- Roof of the housing on an orchard cart, under the load deck. Datum: its centre; x across, y lengthwise, front negative.
- Mild steel walls below measure 470 × 1,000 mm outside. At the middle of each end a post mount, 140 wide and 11 thick, rises through the roof's edge.
- These lift out upward: an electronics tray, 340 × 385, centred at y = 242, and a battery, 170 × 330, at y = −272.
- Two equal covers close over them, centred at y = ±242. Each has twelve M5 screws: x = ±186 at 0 and ±140 lengthwise, and ±211 lengthwise at x = 0 and ±125.
- Deck screws, M6: x = ±219, y = ±140 and ±420. The deck bears 1,200 N along both sides.
- M6 screws with 10 mm heads, 146 mm below, are driven from above: x = ±219, y = ±80 and ±350.
- IP54. 100 a year.

The roof mostly has to let things through and still close the box. I use 2 mm S235, laser cut and left flat, because it welds to the steel walls and they carry the deck's load straight down.

Both hatches are 350 × 400 mm, so one cover fits either. The tray clears its hatch by 5 mm at the sides and 7.5 at the ends, and the battery's front end clears by 5. Between the hatches 84 mm of sheet remains, and 60 along each side.

Two millimetres is too thin for a useful thread, so the holes of 6.4 and 8.7 mm take pressed-in M5 and M6 nuts. Eight 16 mm holes let the lower screws and their driver pass, and are plugged afterwards.

Notches of 140.6 × 11 mm fit round the post mounts with 0.3 mm each side, close enough to weld shut. The upper cut edges get a 0.4 mm chamfer, since arms reach through the hatches. Both hatches get the same chamfer all round on the underside, where a sharp edge would cut an arm on its way out.

The part in FreeCAD (millimetres):

```python
"""Box top."""

import FreeCAD as App
import Part
from FreeCAD import Vector

CLINCH_HOLE = {4: 5.4, 5: 6.4, 6: 8.7}
EDGE_BREAK = 0.4  # on cut edges that a hand meets, where the sheet is too large to tumble
TUB_X = 235
WALL_T = 3
SIDE_X = TUB_X - WALL_T
PLUG_HOLE = 16  # the driver holes are shut by blind grommets
LEDGE_W = 26
BOX_SCREW_X, BOX_SCREW_YS = SIDE_X - LEDGE_W / 2, (-350, -80, 80, 350)
BOX_SCREWS = [(s * BOX_SCREW_X, y) for s in (-1, 1) for y in BOX_SCREW_YS]
BOX_Y = 500
END_T = 3
SKIN_T = 2
PAD_T = 8
HATCH_Y = 242
HATCH_W = 350
HATCH_L = 400
COVER_RIM = 22
COVER_SCREWS = [spot for s in (-1, 1) for k in (-1, 0, 1) for spot in ((s * (HATCH_W + COVER_RIM) / 2, 140 * k), (125 * k, s * (HATCH_L + COVER_RIM) / 2))]
DECK_SCREW_YS = (-420, -140, 140, 420)
DECK_SCREWS = [(s * BOX_SCREW_X, y) for s in (-1, 1) for y in DECK_SCREW_YS]
FLANGE_W = 140


def plate(width, length, x=0, y=0, radius=0):
    box = Part.makeBox(width, length, SKIN_T, Vector(x - width / 2, y - length / 2, 0))
    if radius:
        corners = [e for e in box.Edges if abs(e.CenterOfMass.z - SKIN_T / 2) < 1e-6]
        box = box.makeFillet(radius, corners)
    return box


def circles(d, points):
    return [Part.makeCylinder(d / 2, SKIN_T, Vector(x, y, 0)) for x, y in points]


def cut_edges(shape, z):
    """The edges of outlines and windows, without those of round holes."""
    return [e for e in shape.Edges if len(e.Vertexes) == 2 and abs(e.CenterOfMass.z - z) < 1e-6]


HATCHES = [(0, -HATCH_Y), (0, HATCH_Y)]
HATCH_SCREWS = [(u, y + v) for _, y in HATCHES for u, v in COVER_SCREWS]
blank = False

top = plate(2 * TUB_X, 2 * BOX_Y, radius=2 * END_T)
for y in (-BOX_Y, BOX_Y):  # the tongues and their pads are welded into these notches, all round
    top = top.cut(plate(FLANGE_W + 0.6, 2 * (END_T + PAD_T), 0, y))
for x, y in HATCHES:
    top = top.cut(plate(HATCH_W, HATCH_L, x, y, 15))
top = top.cut(circles(CLINCH_HOLE[5], HATCH_SCREWS))
top = top.cut(circles(CLINCH_HOLE[6], DECK_SCREWS))
top = top.cut(circles(PLUG_HOLE, BOX_SCREWS))  # the driver's way to the tub screws
if not blank:
    hatch_edges = [
        e for e in cut_edges(top, 0)
        if abs(e.CenterOfMass.x) < HATCH_W / 2 + 1 and abs(e.CenterOfMass.y) < HATCH_Y + HATCH_L / 2 + 1
    ]
    top = top.makeChamfer(EDGE_BREAK, cut_edges(top, SKIN_T) + hatch_edges)  # below, only the hatches, where arms draw back

result = top
Part.show(result)
```
